This part keeps a switch box's handle at OFF while the door is open: a spring of about 15 N lifts it 10 mm toward the door, and the shut door, whose inner face lies 110.5 mm from the handle's axis, pushes it back and frees the handle, even if the door lies 1 mm deeper. It slides in a 2.3 mm gap between the end wall and a latch, round the handle's 36 mm pivot, which at OFF has a flat 13 mm from the axis on its negative side, and along a 6 mm guide post 60 mm toward the door; 10 mm posts at 60.6/42.1 and 51.9/-25.3 mm (toward the door/sideways) stay clear, and the spring pulls from 74/0. It must stop 160 N at 130 mm, or 20.8 N m, and cover the part of the door's slot beside the latch, 7.6 to 9.8 mm from the wall and from -21 to 10.5 mm sideways; indoor use, 2,000 a year.

One keyhole does the locking. Its wide part, 36.3 mm across, lets the pivot turn when the door is shut, and is lengthened so that the door's play does no harm. Its narrow part has a straight edge 13.3 mm from the axis. When the plate has risen 10 mm, about 8 mm of the pivot's flat lies along that edge, and the handle stops after 1.4°.

The flat's corner, 12.45 mm from the axis, presses with 20.8 N m / 12.45 mm = 1,670 N. That calls for S355; the gap allows 2 mm of it. The guide post keeps the plate from turning with the pivot and takes 20.8 / 0.06 = 347 N. Its slot also ends the travel, 10 mm up and 1 mm down.

The outline steps in on the negative side, where a full-width body would strike a post. At the door the plate is bent into a 35.5 mm wide flange that the door pushes on; it reaches over the slot to 0.7 mm from the latch. A 4 mm hole takes the spring's stud.

The part in build123d (millimetres):

```python
"""Interlock plate. The handle's axis is the x axis, y runs toward the door and z sideways; the end wall's inner face lies at x = -175.5."""

from contextlib import contextmanager
from build123d import *

LATCH_T = 2
PLAY = 0.3
DOOR_Y = 230.5
AXIS_Y = 120
PIVOT_D = 36
PIVOT_FLAT = 13
PLATE_X = -175.4
LATCH_X = -173.2
PLATE_SINK = 1
PLATE_LIFT = 10
JOGGLE = 7.5
GUIDE_RIVET_R = 60
PLATE_STUD = (44, 26)
LATCH_SLOT = (-21, 10.5)
STUD_D = 4
X, Y, Z = Vector(1, 0, 0), Vector(0, 1, 0), Vector(0, 0, 1)
CUT, KEEP = Mode.SUBTRACT, Mode.INTERSECT


@contextmanager
def layer(axis, start=-300, end=300, mode=Mode.ADD, draft=0):
    """A sketch square to the axis, in (y, z), (x, z) or (x, y), extruded from start to end."""
    with BuildSketch() as sketch:
        yield
    plane = Plane.YZ if axis == X else Plane.XZ if axis == Y else Plane.XY
    extrude(Pos(axis * start) * (plane * sketch.sketch), abs(end - start), axis * (1 if end > start else -1), taper=draft, mode=mode)


def outline(*corners, mode=Mode.ADD):
    """A polygon of corners (u, v) or (u, v, radius)."""
    face = Face(Wire.make_polygon([c[:2] for c in corners]))
    for u, v, r in (c for c in corners if len(c) > 2 and c[2]):
        face = face.fillet_2d(r, [face.vertices().sort_by_distance((u, v, 0))[0]])
    add(face, mode=mode)


def rect(u0, u1, v0, v1, r=0, mode=Mode.ADD):
    outline((u0, v0, r), (u1, v0, r), (u1, v1, r), (u0, v1, r), mode=mode)


def discs(d, *centres, mode=Mode.ADD):
    with Locations(*centres):
        Circle(d / 2, mode=mode)


def slot(w, a, b, mode=Mode.ADD):
    SlotCenterPoint((Vector(a) + Vector(b)) / 2, b, w, mode=mode)


def strip(t, r, *path):
    """The section of sheet t thick along a middle line, bent to r inside, or to a corner's own third number."""
    ways = [(Vector(b[:2]) - Vector(a[:2])).normalized() for a, b in zip(path, path[1:])]
    faces = {1: [], -1: []}
    for corner, a, b in zip(path, ways[:1] + ways, ways + ways[-1:]):
        for side, row in faces.items():
            p = Vector(corner[:2]) + Z.cross(a + b) * (side * t / 2 / (1 + a.dot(b)))
            row.append((p.X, p.Y, 0 if a == b else (*corner, r)[2] + t * (a.cross(b).Z * side < 0)))
    outline(*faces[1], *faces[-1][::-1])


bore, top, x = PIVOT_D + PLAY, DOOR_Y - AXIS_Y - LATCH_T / 2, PLATE_X + LATCH_T / 2
z0, z1 = LATCH_SLOT[0] - 2, LATCH_SLOT[1] + 2
with BuildPart() as plate:
    with layer(Z, -40, 40):  # its flange bears on the door and shuts the slot beside the latch
        strip(LATCH_T, 2, (x, -40), (x, top), (LATCH_X + JOGGLE - 0.7, top))
    with layer(X, mode=KEEP):
        outline((-39, -29, 6), (22, -29, 6), (38, -10, 6), (80, -10, 6), (95, z0, 6), (top + 5, z0), (top + 5, z1), (51, z1, 3),
                (51, 33, 4), (20, 33, 4), (10, 29, 4), (-39, 29, 6))
        slot(bore, (PLATE_SINK + PLAY, 0), (-2, 0), CUT)  # the pivot turns wherever the shut door lies in its play
        discs(STUD_D, PLATE_STUD, mode=CUT)
        slot(6 + PLAY, (GUIDE_RIVET_R + PLATE_SINK - PLAY / 2, 0), (GUIDE_RIVET_R - PLATE_LIFT + PLAY / 2, 0), CUT)
    with layer(X, mode=CUT):  # the keyhole's narrow part
        slot(bore, (0, 0), (-PLATE_LIFT - PLAY, 0))
        rect(-40, 40, -40, -PIVOT_FLAT - PLAY, mode=CUT)

result = plate.part
```
